A gas burner's mixing tube draws its air through the gap between its lower end and the jet's bracket. We need a part that sets this gap and stays where the fitter puts it.

Datum: the bracket's top face, on the tube's axis. The die-cast aluminium tube begins 27 mm up, 26.5 mm across outside, and widens upwards by 1 degree a side. A stop on the bracket, 16 mm from the axis, ends 10 mm up; resting on it, the part must still leave that much air. It is put on the tube before the two are lowered together through a 37 mm hole in the rail above.

It sees about 150 °C and carries only its own weight. The fitter adjusts it from the front with a screwdriver, which must pass below the rail's front wall; that wall ends 59.5 mm up. 6,000 a year.

A plain ring that slides on the mixing tube does the job, so I saw it from standard aluminium tube, 36 mm outside with a 4 mm wall. It expands with the aluminium it sits on and passes the 37 mm hole.

The 28 mm bore is 1.5 mm larger than the tube's end. Because the tube widens, the sleeve slides up freely until its lower end is 34 mm above the bracket, clear of the tube's mouth, and then meets the taper. Downwards its wall lands on the stop, which leaves 10 mm of air.

It is 36 mm long, so in the lowest position it still overlaps the tube by 19 mm. One M4 hole, 30 mm above the lower end, takes a lock screw that bears on the tube even there. The 4 mm wall gives that thread more than five turns. With the sleeve's lower end more than about 27 mm up, the screw goes behind the rail's front wall and can't be reached; the tube's mouth is fully open by then, so the fitter should lock the sleeve no higher. Sawing, one drilled and tapped hole and tumbling finish the part.

CAD program (CadQuery, mm):

```python
"""Air sleeve. z = 0 is its lower end, which stands 10 to 34 mm above the bracket's top face."""

import cadquery as cq

SLEEVE_D = 36
SLEEVE_WALL = 4
SLEEVE_L = 36
SLEEVE_SCREW = 30


def tube(d, wall, length):
    return cq.Workplane("XY").circle(d / 2).circle(d / 2 - wall).extrude(length)


screw_hole = (
    cq.Workplane("YZ", origin=(SLEEVE_D / 2, 0, SLEEVE_SCREW))
    .circle(2)  # M4
    .extrude(-(SLEEVE_WALL + 1))
)

sleeve = tube(SLEEVE_D, SLEEVE_WALL, SLEEVE_L).cut(screw_hole)

result = sleeve
```
